The dust bag of a robot's station sits in a chamber behind a removable front panel. The user takes the panel off about once a month, by hand.

Datum: floor under the middle of the station's front, y to the rear, z up, in mm.
- Tower: 261 wide at z = 11, corner radius 28, all sides leaning in by 0.6°. The panel continues this surface.
- Opening: z 88 to 206, wrapping round the corners to y = 17.5 at the top and 18.8 at the bottom. Below it the station is open.
- Chamber mouth: x ±101, z 93.2 to 200, corner radius 6, wall 2.2, rim at y = 9.1. On the rim lies a foam seal 3 thick.
- Holding points with steel-attracting faces at y = 9.1: x ±108, z 108 and 186.
- A reed sensor at (−103, 21, 147) must tell whether the panel is on.
- Vacuum in the chamber: 0.2 bar.
- Always in view; painting is not possible. 100,000 a year.

Vacuum over the 202 × 107 mm mouth presses the panel inward with 0.02 × 21,600 = 430 N. That helps the seal but bends the wall, so stiffness leads the design.

The panel is ABS, 2.4 mm thick, moulded in a cavity with a fine matt grain. Eight upright ribs, 1.4 mm thick and 23 mm apart, reach back to y = 14. Each carries 0.46 N/mm over 107 mm, or 660 N mm, which gives about 12 MPa at its edge.

A narrow rib round the mouth sinks 0.9 mm into the foam. Inside it a spigot enters the mouth by 5 mm with just under 0.3 mm of play a side and props the chamber's walls against collapse.

Four cups hold 6 × 2 mm magnets opposite the holding points, and a fifth at z = 147 works the reed sensor. A small finger tab at the lower right corner starts the pull.

Cups that are solid under their magnets would make the plastic there 4.7 to 5.5 mm thick against 2.4 mm beside it, and the face would show sink marks. So the cups are 8 mm across and cored 5.2 mm wide from the magnet's seat down to the wall. This leaves 1.4 mm at their root, like the ribs, and a ledge 0.4 mm wide under the magnet.

The grain is there because a polish shows every dip, even the slight ones over ribs and cups. The tower's designer is asked for the same grain, so that the two surfaces match. It may be no rougher than Ra 1.1 µm (VDI 3400 Ref 21): the tower's sides lean by only 0.6°, and a coarser one would scuff as they leave the mould.

CAD program (CadQuery, mm):

```python
"""Front panel."""

import cadquery as cq

DRAFT = 1
DEEP_DRAFT = 0.6
MAGNET_D, MAGNET_H = 6, 2
SIDES = (1, -1)  # right, then left, seen from the front
DOCK_W, DOCK_CORNER, DOCK_WALL = 261, 28, 2.4
DOCK_D = 225
BAY_TOP = 88
PANEL_TOP = 205.5
TANK_Z = 230
PANEL_WRAP = 17
BASE_TOP = 11
CHAMBER_X = 101
CHAMBER_Y0 = 9.1
CHAMBER_Z0 = 93.2
CHAMBER_Z1 = 200
CHAMBER_WALL = 2.2
CHAMBER_RIBS = [23 * (k - 3.5) for k in range(8)]
SPIGOT_Y = 14
PANEL_MAGNETS, DOOR_MAGNET, PANEL_SEAL_Y = [(s * 108, z) for z in (108, 186) for s in SIDES], (-108, 147), 7


def rect(x0, x1, y0, y1, r=0):
    sketch = cq.Sketch().push([((x0 + x1) / 2, (y0 + y1) / 2)]).rect(x1 - x0, y1 - y0).reset()
    return sketch.vertices().fillet(r).reset() if r else sketch


def discs(d, points):
    return cq.Sketch().push(points).circle(d / 2).reset()


def prism(sketch, start, end, draft=DRAFT):
    """Solids from y = start to y = end, which narrow toward the end by the draft."""
    return cq.Workplane("XZ", origin=(0, start, 0)).placeSketch(sketch).extrude(start - end, taper=draft)


def tower_plan(inset=0):
    return rect(inset - DOCK_W / 2, DOCK_W / 2 - inset, inset, DOCK_D - inset, DOCK_CORNER - inset)


def tower_body(inset=0):
    return (
        cq.Workplane("XY", origin=(0, 0, BASE_TOP))
        .placeSketch(tower_plan(inset))
        .extrude(TANK_Z - inset - BASE_TOP, taper=DEEP_DRAFT)
    )


def chamber_plan(inset=0):
    return rect(inset - CHAMBER_X, CHAMBER_X - inset, CHAMBER_Z0 + inset, CHAMBER_Z1 - inset, 6 - inset)


def panel_body():
    """The front panel's outline, seen from the side, across the whole width."""
    return (
        cq.Workplane("YZ")
        .polyline([(-5, BAY_TOP), (PANEL_WRAP + 1.5, BAY_TOP), (PANEL_WRAP, PANEL_TOP), (-5, PANEL_TOP)])
        .close()
        .extrude(140, both=True)
        .edges("|X").edges(">Y").fillet(3)
        .edges("|X").edges(">Z").edges(">Y").fillet(6)
    )


def make_front_panel():
    magnets = PANEL_MAGNETS + [DOOR_MAGNET]
    part = (
        tower_body()
        # Finger tab at the lower right corner
        .union(prism(rect(119, 128.5, BAY_TOP + 0.5, BAY_TOP + 11, 1), 19, 9))
        .cut(prism(rect(121, 126.4, BAY_TOP + 2.3, BAY_TOP + 9.2), 19, 10.8))
        .cut(tower_body(DOCK_WALL))
        .intersect(panel_body())
    )
    # Sealing rib, a ribbed spigot that props the chamber's mouth, and magnet cups
    inside = [
        prism(chamber_plan(inset), 2, end, DEEP_DRAFT).cut(prism(chamber_plan(inset + 1.4), end, 2, DEEP_DRAFT))
        for inset, end in ((-0.7, PANEL_SEAL_Y), (CHAMBER_WALL + 0.2, SPIGOT_Y))
    ]
    inside += [
        prism(rect(x - 0.7, x + 0.7, CHAMBER_Z0 + 3, CHAMBER_Z1 - 3), 2, SPIGOT_Y, DEEP_DRAFT)
        for x in CHAMBER_RIBS
    ]
    inside.append(prism(discs(MAGNET_D + 2, magnets), 2, CHAMBER_Y0))
    for p in inside:
        part = part.union(p.intersect(tower_body(1.2)))
    part = part.cut(prism(discs(MAGNET_D + 0.1, magnets), CHAMBER_Y0, CHAMBER_Y0 - MAGNET_H, 0))
    # The cups are cored from the magnet's seat down to the wall, against sink marks on the face
    cores = prism(discs(MAGNET_D - 0.8, magnets), CHAMBER_Y0 - MAGNET_H, 2)
    return part.cut(cores.intersect(tower_body(DOCK_WALL)))


result = make_front_panel()
```
